- Seals a terminal box against the round body of a motor.
- Datum: the box's centre line, square to the motor's axis; x runs along the motor.
- Motor body: 85 mm across. The box's underside follows it with a gap of 1.35 mm, set by metal feet. The box is 56 mm square at its mouth and tapers by 1° a side toward the motor.
- Feet: 6.5 mm across, at x = -4 and 21.5, on the centre line.
- Leads pass through a 14 mm hole at x = 7.5.
- A window 24 x 11 mm, long side along x, lies at x = 5 and 21° round the body; an earth screw is reached through it.
- Splashes to IP54; body up to 100 °C.
- 1,500 a year.

The gap is fixed at 1.35 mm, so the gasket must seal at that height with little force. Closed-cell EPDM foam, 2 mm thick, is squeezed by a third and takes in no water. It is die cut flat and bends round the motor by itself.

It is 60 mm long and covers 81° of the body, 61.5 mm of arc at the middle of the foam. The box has tapered to 55.2 mm where its sides meet the round underside, and spans 78° there, so all of it lies on foam, with 2 mm to spare at each end but only 1.2 mm at each side. The feet, in their close holes, keep the gasket within that.

The feet must reach the motor's body, so their holes are 6.8 mm. The lead hole is 15 mm and the window 25 x 12 mm, each 1 mm over the opening, which keeps foam out of the way of leads and screwdriver. Between the lead hole and a round hole for the nearer foot, only 0.6 mm of foam would remain. That is too thin to die cut in 2 mm foam: it tears, and a shred under the foot would lift the box. So a slot 6.8 mm wide joins the two holes. Both openings lie inside the sealed edge, so a strip there would have nothing to seal. The slot still holds the gasket sideways on its foot, and the other foot's round hole holds it along the motor.

The part in CadQuery (millimetres):

```python
"""Saddle gasket."""

import cadquery as cq

MOTOR_D = 85
SADDLE_GASKET_T = 2
SADDLE_GASKET_L = 60
SADDLE_GASKET_ARC = 81
SADDLE_FOOT = 6.5
FOOT_ROOM = 0.3
SADDLE_ROOM = 1
BOX_SCREWS, WAY_X, WAY_D = [(-4, 0), (21.5, 0)], 7.5, 14  # the feet's places, then the lead hole's place along x and its diameter
WINDOW_AT, WINDOW_L, WINDOW_W, WINDOW_ANGLE = (5, -15.5), 24, 11, 21


def strip(length, arc, thickness):
    """A strip that lies on the motor tube, along x, about +z."""
    return (
        cq.Workplane("XZ")
        .moveTo(0, (MOTOR_D + thickness) / 2)
        .rect(length, thickness)
        .revolve(arc, (0, 0, 0), (1, 0, 0))
        .rotate((0, 0, 0), (1, 0, 0), -arc / 2)
    )


gasket = strip(SADDLE_GASKET_L, SADDLE_GASKET_ARC, SADDLE_GASKET_T)
for places, diameter in ((BOX_SCREWS[1:], SADDLE_FOOT + FOOT_ROOM), ([(WAY_X, 0)], WAY_D + SADDLE_ROOM)):
    gasket = gasket.cut(cq.Workplane("XY").pushPoints(places).circle(diameter / 2).extrude(MOTOR_D))

# The first foot stands in a slot that runs into the lead hole, since a strip between them would tear
foot_slot = (
    cq.Workplane("XY")
    .center((BOX_SCREWS[0][0] + WAY_X) / 2, 0)
    .slot2D(WAY_X - BOX_SCREWS[0][0] + SADDLE_FOOT + FOOT_ROOM, SADDLE_FOOT + FOOT_ROOM)
    .extrude(MOTOR_D)
)
window = (
    cq.Workplane("XY")
    .transformed(rotate=(WINDOW_ANGLE, 0, 0))
    .center(WINDOW_AT[0], 0)
    .slot2D(WINDOW_L + SADDLE_ROOM, WINDOW_W + SADDLE_ROOM)
    .extrude(MOTOR_D)
)

result = gasket.cut(foot_slot).cut(window)
```
